- Purpose: clamps a gearmotor to the side plate of a tracked robot, and steadies its output shaft against the pull of the track.
- Datum: the plate's outer face, on the shaft's axis. The plate is 4 mm thick, with the gearbox against its inner face.
- Plate: 11 mm square hole, with a 7.1 mm round relief for the gearbox's bush centred 3 mm nearer the plate's end, and slots for M3 screws 8.5 mm above and below the axis. The gearmotor slides up to 3 mm in the plate to tension the track and must not turn as it does.
- Gearbox: 7 mm bush reaching from 1.5 to 9.2 mm inside the datum; 4 mm shaft.
- Screws: M3, with 7 mm washers.
- Wheel: its hub begins 7 mm outside the datum, and 12 N acts on it at 19 mm.
- Speed 60 rpm, no lubrication. 10,000 a year.

The wheel hangs far out, so the clamp plate doubles as a second bearing.

- **Nose:** 8 mm across and 6.5 mm long from the datum, stopping 0.5 mm short of the hub. From its tip to the bush's far end is 15.7 mm, and from there to the wheel 28.2 mm. It takes 12 × 28.2/15.7 = 22 N, under 1 MPa on its 4.1 mm bore. The bush alone, 7.7 mm long, would see 44 N at its edge.
- **Lips:** two lips reach 3.5 mm into the square hole. They fit the 7 mm bush with 0.1 mm play, which centres the nose on the shaft. At 10.8 mm high they guide the slide; at 5 mm wide they leave 3 mm of travel each way.
- **Plate:** 3 mm thick, with an ear round each screw hole. The washers clear the nose.

Acetal, since it bears on steel unlubricated. Moulded, parted between plate and lips, no slides.

The part in CadQuery (millimetres):

```python
"""Motor adapter. Two lips centre it on the gearbox's 7 mm bush and slide along y in the square hole; two M3 screws, 17 mm apart, clamp it there."""

from math import acos, atan2, cos, degrees, hypot, radians, sin
import cadquery as cq

SQUARE = 11
SQUARE_PLAY, SQUARE_CORNER = 0.2, 0.5  # of what plugs into a square hole
PLUG_IN = SQUARE - SQUARE_PLAY
DRAFT = 0.5
LEAD_IN = 0.3
HUB_WAIST_R = 5
MOTOR_SCREW_PITCH = 17
MOTOR_SCREW_HOLE = 3.4
ADAPTER_T, ADAPTER_W, ADAPTER_EAR_R = 3, 15, 4.5
ADAPTER_LIP_L, ADAPTER_LIP_W, ADAPTER_PILOT = 3.5, 5, 7.1
NOSE_D, NOSE_L, NOSE_BORE = 8, 6.5, 4.1  # the drive shaft's outer bearing: it takes 1.8 x the wheel's load, and leaves 0.8 x to the gearbox


def polar(radius, angle):
    return radius * cos(radians(angle)), radius * sin(radians(angle))


def eared_outline(ear_at, ear_r, width, waist_r):
    """A lozenge with a round ear at each end of x."""
    waist_at = width / 2 - waist_r
    normal = degrees(acos((waist_r - ear_r) / hypot(ear_at, waist_at)) - atan2(waist_at, ear_at))
    ear, waist = cq.Vector(ear_at, 0) + cq.Vector(*polar(ear_r, normal)), cq.Vector(0, waist_at) + cq.Vector(*polar(waist_r, normal))
    return (
        cq.Workplane("XY")
        .moveTo(ear.x, -ear.y)
        .threePointArc((ear_at + ear_r, 0), (ear.x, ear.y))
        .lineTo(waist.x, waist.y)
        .threePointArc((0, width / 2), (-waist.x, waist.y))
        .lineTo(-ear.x, ear.y)
        .threePointArc((-ear_at - ear_r, 0), (-ear.x, -ear.y))
        .lineTo(-waist.x, -waist.y)
        .threePointArc((0, -width / 2), (waist.x, -waist.y))
        .close()
    )


def mouths(part, diameter):
    """The rims of all round holes of that diameter."""
    return part.edges("%CIRCLE").filter(lambda e: abs(e.radius() - diameter / 2) < 0.001)


plate = eared_outline(MOTOR_SCREW_PITCH / 2, ADAPTER_EAR_R, ADAPTER_W, HUB_WAIST_R).extrude(ADAPTER_T)

lips = (
    cq.Workplane("XY")
    .rect(PLUG_IN, ADAPTER_LIP_W)
    .extrude(-ADAPTER_LIP_L)
    .cut(cq.Workplane("XY").circle(ADAPTER_PILOT / 2).extrude(-ADAPTER_LIP_L))
    .edges("|Z")
    .fillet(SQUARE_CORNER)
    .faces("<Z")
    .edges()
    .chamfer(LEAD_IN)
)

nose = cq.Workplane("XY").circle(NOSE_D / 2).extrude(NOSE_L, taper=2 * DRAFT)

adapter = plate.union(lips).union(nose)
adapter = adapter.faces(">Z").workplane(origin=(0, 0, 0)).hole(NOSE_BORE)
adapter = mouths(adapter, NOSE_BORE).chamfer(LEAD_IN)
adapter = (
    adapter.faces(">Z")
    .workplane(origin=(0, 0, 0))
    .rarray(MOTOR_SCREW_PITCH, 1, 2, 1)
    .hole(MOTOR_SCREW_HOLE)
)

result = adapter
```
